Requirements for the lid of a robot's turret, which must keep dust from the shoulder motor out of a clean room without touching the turning arm. Heights count from the motor housing's top face.
- Housing: 162 mm across, with a spigot 138.95 mm across and 3 mm high, and six M4 threads, 12 mm deep, on a 150.5 mm circle.
- A fixed bearing sleeve of 92 mm diameter rises to 15 mm.
- The arm's drive flange, 82 mm across, turns on the same axis from 16 to 29 mm.
- The arm's underside sweeps over at 27 mm.
- At assembly, a plate with a 164 mm hole is lowered over the finished turret.
- No load but handling.
- 200 a year.

Since nothing may rub, the seal is a narrow path with a corner in it. The cap is 26 mm high, 1 mm under the arm, and its 83 mm hole leaves 0.5 mm round the flange. Dust would have to pass both gaps.

It is turned from aluminium 6061-T6, with the 139 mm bore that fits the spigot and the 83 mm hole on one axis, so the gap stays even. The outside is 162 mm, flush with the housing, so the plate passes over it with 1 mm all round.

The roof is 4 mm thick, from 22 to 26 mm, well above the bearing sleeve. The wall is 11.5 mm thick to take the M4 screws: their 7.5 mm counterbores leave 2 mm of metal on either side. They go 16 mm deep, leaving 10 mm under the heads, so that 20 mm screws have 10 mm of thread.

The part in CadQuery (millimetres):

```python
"""Turret cap. Its narrow gaps to the coupling and the arm are the shoulder's labyrinth seal."""

import cadquery as cq

LEAD_IN = 0.5
CLEAR = {1.6: 1.8, 2: 2.4, 2.184: 2.6, 3: 3.4, 4: 4.5, 5: 5.5, 6: 6.6}
COUNTERBORE = {2: 4.3, 3: 6, 4: 7.5, 5: 9.5}
TURRET_D = 162
REGISTER_D = 139
TURRET_PCD = 150.5
CAP_H = 26
COUPLING_D = 82

MODULE_FOOT = 10  # metal under the heads of its screws

cap = (
    cq.Workplane("XY")
    .circle(TURRET_D / 2)
    .circle((COUPLING_D + 1) / 2)
    .extrude(CAP_H)
)
register = cq.Workplane("XY").circle(REGISTER_D / 2).extrude(CAP_H - 4)
cap = cap.cut(register)

cap = cap.faces(">Z").edges().chamfer(0.3)
cap = cap.faces("<Z").edges(cq.selectors.RadiusNthSelector(0)).chamfer(LEAD_IN)
cap = cap.faces("<Z").edges(cq.selectors.RadiusNthSelector(-1)).chamfer(0.3)

cap = (
    cap.faces(">Z")
    .workplane(origin=(0, 0, CAP_H))
    .polarArray(TURRET_PCD / 2, 0, 360, 6)
    .cboreHole(CLEAR[4], COUNTERBORE[4], CAP_H - MODULE_FOOT)
)

result = cap
```
